The knob of a spring-return chopper lifts the blade through a central rod. Heights are from the rod's foot.

- Foot: held in a plastic hub, 13 mm across and 50 mm tall, that is formed round it. It must not pull out.
- A sleeve with a 7.1 mm bore surrounds the rod up to 61 mm.
- The knob's top wall has a 7.2 mm hole and its upper face is at 120 mm. The rod must hold the knob down against the spring, let it swivel, and release it for service from above.
- A cap closes the space above 125 mm.
- Pull: up to 32 N from the spring. Side load: a 300 N blow landing 20 mm off the axis.
- Wet, with food juices.
- Make 200,000 a year.

Bending sets the strength: 300 N × 20 mm = 6,000 N·mm, over 33.7 mm³ for a 7 mm rod, is 178 MPa. Drawn 304 stainless wire carries that and doesn't rust.

Turning 200,000 rods from 10 mm bar would cut half of the metal away. Instead, 7 mm wire is cold headed in one blow to a foot 10 mm across and 2 mm thick. Under 32 N the plastic above the head sees less than 2 MPa.

At the top, a rolled groove 6 mm in diameter and 0.75 mm wide takes a standard E-clip over a standard 1.6 mm washer. The washer spreads the pull and lets the knob swivel, and the clip slides off sideways for service. With 1.5 mm of rod beyond the groove, the length is 123.8 mm, just under the cap.

The part in OpenSCAD (millimetres):

```openscad
// Rod.

$fn = 96;

EDGE_Z = 37.5;
BLADE_H = 52;
CARRIER_T = 3;
CARRIER_Z = EDGE_Z + BLADE_H;
ROD_Z = CARRIER_Z + CARRIER_T;
PLUNGER_TOP_Z = 212.5;
ROD_D = 7;
HEAD_D = 10;
HEAD_H = 2;
ROD_END = 1.5;
WASHER_T = 1.6;
CLIP_T = 0.7;
GROOVE_D = 6;
GROOVE_W = 0.75;
CLIP_Z = PLUNGER_TOP_Z + WASHER_T;
ROD_L = CLIP_Z + CLIP_T + ROD_END - ROD_Z;

r = ROD_D / 2;
groove = ROD_L - ROD_END;
fillet = 0.4;
eps = 0.01;

function arc(centre, from, to, steps = $fn / 4) = [
    for (i = [0 : steps])
        let (a = from + (to - from) * i / steps)
            centre + fillet * [cos(a), sin(a)]
];

module rod() {
    rotate_extrude()
        polygon(concat(
            [[0, 0]],
            arc([HEAD_D / 2 - fillet, fillet], -90, 0),
            arc([HEAD_D / 2 - fillet, HEAD_H - fillet], 0, 90),
            arc([r + fillet, HEAD_H + fillet], 270, 180),
            arc([r - fillet, ROD_L - fillet], 0, 90),
            [[0, ROD_L]]
        ));
}

module clip_groove() {
    translate([0, 0, groove - GROOVE_W])
        difference() {
            cylinder(d = HEAD_D, h = GROOVE_W);
            translate([0, 0, -eps])
                cylinder(d = GROOVE_D, h = GROOVE_W + 2 * eps);
        }
}

difference() {
    rod();
    clip_groove();
}
```
